The bass side of our guitar body has a rim only 3 mm thick, and 1.5 mm of its edge is taken by the binding. That leaves too little to glue a plate to. Design a strip that widens the seat. Each body takes two, one at the top plate and one at the back, so 240 a year.

The strip lies against the rim's inner face, flush with its edge. The body's outline runs from the tail in tangent arcs (radius/turn, minus = hollow): 200/12°, 168/68°, 136/45°, 360/9°, -44/72°, 380/7°, 68/73°, 89/31°, 290/7°. The rim's inner face is 3 mm inside it. A centre block fills the body up to 50 mm from the centreline, at both ends of the strip.

The plates are flat inside for about 11 mm from the outline, and the rim is 34 mm high. The strip shows only through the f-hole in the top.

With 1.5 mm of rim left beside the binding, a strip 4 mm thick makes a gluing land of 5.5 mm and still stays well inside the plate's flat margin. I make it 8 mm high, so that it has twice as much height as thickness to hold on the rim, and two of them leave 18 mm of the rim clear.

The waist is the tight spot. The strip runs there at about 49 mm radius, where a solid 4 mm piece would strain 2 / 49 = 4 %. Laminated in a form from 0.5 mm mahogany veneers, it sees about 0.5 %.

Both ends stop about a millimetre short of the block, so the strip drops in without fitting. It stays unlacquered, as its faces take glue.

The model, in CadQuery:

```python
"""Bass lining."""

import math

import cadquery as cq

LOWER_BOUT = [(200, 12), (168, 68), (136, 45), (360, 9), (44, -72)]
UPPER_BOUT = [(380, 7), (68, 73), (89, 31), (290, 7)]
RIM_T = 3
LINING_T, LINING_H, BLOCK_W = 4, 8, 100


def point(arc, heading, inset=0):
    """Point of an arc where it has the given heading, moved inwards by inset."""
    cx, cy, radius = arc[:3]
    return (
        cx - (radius - inset) * math.cos(heading),
        cy + (radius - inset) * math.sin(heading),
    )


def flank(chain, inset):
    """Tangent arcs (cx, cy, radius, start heading, end heading); left turns have a negative radius."""
    (x, y), heading, arcs = (inset, 0), 0, []
    for radius, turn in chain:
        r = radius * (1 if turn > 0 else -1) - inset
        end = heading + math.radians(turn)
        arcs.append((x + r * math.cos(heading), y - r * math.sin(heading), r, heading, end))
        (x, y), heading = point(arcs[-1], end), end
    return arcs


def trim(arcs, start, end):
    """Keep the arcs between two fractions of the total length."""
    total = sum(r * (h1 - h0) for _, _, r, h0, h1 in arcs)
    done, kept = 0, []
    for cx, cy, r, h0, h1 in arcs:
        length = r * (h1 - h0)
        low = max(start * total - done, 0)
        high = min(end * total - done, length)
        if high - low > 1e-6:
            kept.append((cx, cy, r, h0 + low / r, h0 + high / r))
        done += length
    return kept


def lining_path():
    path = flank(LOWER_BOUT + UPPER_BOUT, RIM_T + LINING_T / 2)
    clear = []
    for k in range(1, 1001):
        last = trim(path, 0, k / 1000)[-1]
        if abs(point(last, last[4])[1]) > BLOCK_W / 2 + 1:
            clear.append(k / 1000)
    return trim(path, clear[0], clear[-1])


path = lining_path()
thick = LINING_T
high = LINING_H

# Outer face forwards, then the inner face back to the start
bent = cq.Workplane("XY").moveTo(*point(path[0], path[0][3], -thick / 2))
for arc in path:
    h0, h1 = arc[3:]
    bent = bent.threePointArc(point(arc, (h0 + h1) / 2, -thick / 2), point(arc, h1, -thick / 2))
bent = bent.lineTo(*point(path[-1], path[-1][4], thick / 2))
for arc in reversed(path):
    h0, h1 = arc[3:]
    bent = bent.threePointArc(point(arc, (h0 + h1) / 2, thick / 2), point(arc, h0, thick / 2))

result = bent.close().extrude(high)
```
